The right end of a robot's moving bridge stands on a linear-slide carriage. Design the piece between them; ten a year are needed.

Datum: centre of the carriage's top; x outward, y to the back.
- The carriage offers two strips, at x = ±42 to ±52 and 128 mm long, with M5 threads at x = ±47, y = ±58.
- The bridge beam, 30 mm deep, rests across the piece at y = ±15 and ends at x = 76.
- A post behind the beam has a foot up to y = 53, held by M6 screws from above at x = 16 and 60, y = 44. There is no access from below.
- A cable carrier bracket, 56 mm wide in x and 40 mm long, is centred at x = 107, y = 15. Its M4 screws are at x = 85 and 129.
- Worst load: the post pulls up with 3.9 kN while the beam's front edge bears down.
- Outdoors, in rain.

With no access from below, every upper screw needs a thread in the piece itself. A 15 mm plate of 6061-T6 gives the two M6 post screws 15 mm of thread for 1,950 N each.

The pull and the beam's edge at y = -15 lie 59 mm apart, so they bend the plate with at most 3,900 x 59 = 230,000 N mm. Counting only the 104 mm over the carriage, less one M6 hole, the section is 98 x 15²/6 = 3,675 mm³ and the stress 63 MPa. That is well inside the alloy's strength.

The outline follows the neighbours. It is 132 mm long, 2 mm past the carriage at each end, and reaches from x = -56 to 140 so that the whole carrier bracket stands on it. Corners have an 8 mm radius.

The shape is flat, so it is laser-cut, then drilled and tapped, tumbled to break its edges, and anodised. The four carriage holes are plain 5.5 mm clearance holes.

The part in FreeCAD (millimetres):

```python
"""Right shoe."""

import FreeCAD as App
import Part
from FreeCAD import Vector

SIDES = (-1, 1)
CLEAR = {3: 3.4, 4: 4.5, 5: 5.5, 6: 6.6, 8: 9, 10: 11}
DECK_X = -40  # the deck lies left of the frame's middle
GAUGE = 1250  # between the Y slides
CARRIAGE_L = 128
WING_W = 104
CARRIAGE_BOLTS = (58, 47)
BRIDGE_D = 30
SHOE_T, SHOE_REACH = 15, {"left": 76, "right": 140}  # plate on a Y carriage, and how far it reaches outward
POST_OUT = 38
POST_FOOT_BOLTS = (22, 29)
CARRIER_BOLTS = 22
Y_CARRIER_X = 692


def corners(a, b):
    return [(i * a, j * b) for i in SIDES for j in SIDES]


def bore(shape, spots, d, depth):
    return shape.cut([Part.makeCylinder(d / 2, depth, Vector(*spot)) for spot in spots])


def both(half):
    return (-half, half)


POST_FEET = [(POST_OUT + x, -BRIDGE_D / 2 - POST_FOOT_BOLTS[1]) for x in both(POST_FOOT_BOLTS[0])]
Y_CARRIER_OUT, Y_CARRIER_END = Y_CARRIER_X - DECK_X - GAUGE / 2, 15


def bridge_shoe(side):
    """x points outward. The left post stands before the beam, the right one behind it."""
    inner = WING_W / 2 + 4
    width = CARRIAGE_L + 4
    shoe = Part.makeBox(SHOE_REACH[side] + inner, width, SHOE_T, Vector(-inner, -width / 2, 0))
    shoe = shoe.makeFillet(8, [e for e in shoe.Edges if e.BoundBox.ZLength > SHOE_T / 2])
    shoe = bore(shoe, [(x, y, 0) for y, x in corners(*CARRIAGE_BOLTS)], CLEAR[5], SHOE_T)
    shoe = bore(shoe, [(x, -y, 0) for x, y in POST_FEET], 6, SHOE_T)
    if side == "right":
        shoe = bore(shoe, [(Y_CARRIER_OUT + x, Y_CARRIER_END, 0) for x in both(CARRIER_BOLTS)], 4, SHOE_T)
    return shoe


def make_right_shoe():
    return bridge_shoe("right")


result = make_right_shoe()
Part.show(result)
```
